- Inner part of a clockwise propeller blade. The blade's skin, glass-filled nylon, is moulded over it, and the two must act as one solid blade.
- Datum: the blade's pivot axis and mid-thickness; x toward the tip.
- Finished root: 42 mm across, 17 mm thick, with a 12.2 mm pivot hole.
- Finished sections, as x: chord / pitch / thickness in mm and degrees: 0: 39/0/16; 40: 50/3/13.5; 80: 65/14/12.4; 130: 86/21/11.8; 200: 98/19.5/11; 300: 96/15/10; 420: 91/12/8.4; 540: 84/10/6.4; tip, 661: 64/8.5/3.2.
- Sections are cambered from x 80 outward and thickest near a quarter chord.
- No layer of plastic should be thick enough to form voids.
- The blade pulls an estimated 9 kN at its pivot.
- 12,000 a year.

A blade 17 mm thick at the root, moulded in one shot, would freeze outside first and tear voids inside. The core splits that thickness into three layers. It is injection-moulded from the same PA6-GF30 as the skin, so the two can bond, and expand and swell alike in use. The core has already shrunk when the skin is moulded, which leaves the skin in some tension.

The core takes 38 % of the local thickness, centred on the camber line. At the root it is a disc 34 mm across and 6.5 mm thick, which leaves 5.3 mm of skin on each face. At the widest chord it is 4.2 mm, under 3.4 mm skins.

The pivot hole alone couldn't keep the core centred in the skin's mould: the melt would slide the root along the hole's pin and push the long, thin rest against the wall. So tapered pips on both faces hold it off the mould's walls, one on either side of the pivot hole and then two abreast every 50 to 70 mm from x 80 to x 535. Each ends 0.2 mm short of the wall, so that the mould can close: they are 5.1 mm tall at the pivot hole, up to 3.4 mm at x 80 and 1.7 mm at x 535. At the pips the core can stray by about 0.3 mm. Their tips are at most 3 mm across. The two at the pivot hole stand in line with the blade, clear of the hole's sides, where the pull stresses the root most.

In the cambered sections it starts at 3 % of the chord and runs to 75 % as far as x 300, and to 60 % at x 420 and 540. If it stopped at 60 % near the root too, the skin just behind it would be a single layer of 7.7 mm at x 80 and 6.9 mm at x 200, thicker than any layer that the core makes, and voids could form there. At 75 % that layer is 4.8 mm at x 80 and 4.3 mm at x 200; beyond x 300 it is at most 5.3 mm, at x 420. The core ends at x 540, where the whole blade is only 6.4 mm thick.

The pitch is that of the finished blade, handed for clockwise rotation. The pivot hole passes through the core at its finished 12.2 mm. It is filled from the root.

CAD program (build123d, mm):

```python
"""CW blade core."""

import math
from functools import cache
from build123d import *

DRAFT = 1
PROP_D = 1422
BLADE_PIVOT = 50
ROOT_T = 17
SLEEVE_D = 12
BLADE_EDGE = 0.8
CORE_SHARE, CORE_R, CORE_ROWS = 0.38, 17, 8  # the first shot of a blade
PIP_ROOT, PIP_FLARE, PIP_PLAY = 11.5, 1.5, 0.2  # from the pivot to the root's pips, spread of a foot, gap to the mould's wall
PIP_X = (80, 130, 200, 250, 300, 360, 420, 480, 535)
PIP_SHARES = (0.14, 0.16), (0.49, 0.51)  # where the tips start and end on the chord
BLADE_ROWS = [(0, 39, 0, 16, 0, 0.5), (40, 50, 3, 13.5, 0, 0.5), (80, 65, 14, 12.4, 1.5, 0.43), (130, 86, 21, 11.8, 2.6, 0.38),
              (200, 98, 19.5, 11, 3, 0.38), (300, 96, 15, 10, 3, 0.4), (420, 91, 12, 8.4, 2.8, 0.4), (540, 84, 10, 6.4, 2.6, 0.4),
              (625, 77, 9, 4.6, 2.3, 0.4), (PROP_D / 2 - BLADE_PIVOT, 64, 8.5, 3.2, 1.7, 0.35)]


def tan(degrees):
    return math.tan(math.radians(degrees))


def outline(points, plane=Plane.XY):
    """A sketch of one polygon that faces along its plane's normal."""
    turning = sum(a[0] * b[1] - a[1] * b[0] for a, b in zip(points, [*points[1:], points[0]]))
    with BuildSketch(plane) as sketch:
        Polygon(*(points if turning > 0 else points[::-1]), align=None)
    return sketch.sketch


def turned(points, at=(0, 0), mode=Mode.ADD):
    """Revolves (r, z) points about an upright axis."""
    revolve(outline(points, Plane((*at, 0), (1, 0, 0), (0, -1, 0))), Axis((*at, 0), (0, 0, 1)), mode=mode)


def boss(at, radius, start, end, draft=DRAFT, mode=Mode.ADD):
    """An upright cone that has its radius at start and narrows toward end."""
    turned([(0, start), (radius, start), (radius - abs(end - start) * tan(draft), end), (0, end)], at, mode)


def blade_line(row, side, hand=1, shares=(0, 0.03, 0.1, 0.23, 0.4, 0.58, 0.75, 0.88, 0.96, 1)):
    """Points from leading to trailing edge of a section's upper face (1), camber line (0) or lower face (-1)."""
    x, chord, pitch, thickness, camber, ahead = row
    width, nose = chord * math.cos(math.radians(pitch)), 0.5 * min(camber / 1.5, 1)
    points = []
    for u in shares:
        y, fullness = (ahead - u) * width, math.sin(math.pi * u ** (1 - nose))
        half = BLADE_EDGE / 2 + (thickness - BLADE_EDGE) / 2 * abs(fullness) ** (0.6 + 1.2 * nose)
        points.append((x, hand * y, y * tan(pitch) + camber * (6.75 * u * (1 - u) ** 2 - 0.8) + side * half))
    return points


def core_line(row, side, hand=1):
    """The same for the core, which lies in the thick part of the section."""
    back = 0.75 if row[3] > 9 else 0.6  # a thick section needs the core further back, or the skin behind it forms voids
    start, end = (0.03, back) if row[4] else (0.1, 0.88)
    return blade_line(row, side * CORE_SHARE, hand, [start + (end - start) * u for u in (0, 0.12, 0.35, 0.65, 1)])


def blade_loft(rows, line, ruled=False):
    with BuildPart() as body:
        for row in rows:
            with BuildSketch(Plane.YZ.offset(row[0])):
                with BuildLine():
                    upper, lower = ([p[1:] for p in line(row, side)] for side in (1, -1))
                    add([Edge.make_spline([Vector(p) for p in face], parameters=list(range(len(face)))) for face in (upper, lower)])
                    Line(upper[0], lower[0])
                    Line(upper[-1], lower[-1])
                make_face()
        loft(ruled=ruled)
    return body.part


def row_between(x):
    """The section at a station between two given ones."""
    a, b = next((a, b) for a, b in zip(BLADE_ROWS, BLADE_ROWS[1:]) if a[0] <= x <= b[0])
    return [p + (q - p) * (x - a[0]) / (b[0] - a[0]) for p, q in zip(a, b)]


def pip(x, tip, foot):
    """Keeps the core centred in the skin's mould; it stands from a height inside the core to two (y, z) points of the blade's surface.
    Its sides are flat, since they cut the core's long spline faces more safely than a small cone does."""
    (front, a), (back, b) = tip
    out = math.copysign(1, a - foot)
    side_view = [(front + PIP_FLARE, foot), (front, a - out * PIP_PLAY), (back, b - out * PIP_PLAY), (back - PIP_FLARE, foot)]
    front_view = [(x - 1.8, foot - out), (x - 0.5, foot + 10 * out), (x + 0.5, foot + 10 * out), (x + 1.8, foot - out)]
    with BuildPart() as body:
        extrude(outline(side_view, Plane.YZ.offset(x - 5)), 10)
        extrude(outline(front_view, Plane.XZ.offset(-100)), 200, mode=Mode.INTERSECT)
    add(body.part)


@cache
def make_ccw_blade_core():
    with BuildPart() as core:
        add(blade_loft(BLADE_ROWS[:CORE_ROWS], core_line, ruled=True))
        for side in (1, -1):
            boss((0, 0), CORE_R, 0, side * CORE_SHARE * ROOT_T / 2, 3)
        for side in (1, -1):
            for x in (PIP_ROOT, -PIP_ROOT):
                pip(x, [(1, side * ROOT_T / 2), (-1, side * ROOT_T / 2)], 0)
            for x in PIP_X:
                for shares in PIP_SHARES:
                    surface, middle = (blade_line(row_between(x), face, shares=shares) for face in (side, 0))
                    pip(x, [p[1:] for p in surface], sum(p[2] for p in middle) / 2)
        Hole(SLEEVE_D / 2 + 0.1)
    return core.part


with BuildPart() as core:
    mirror(make_ccw_blade_core(), Plane.XZ)

result = core.part
```
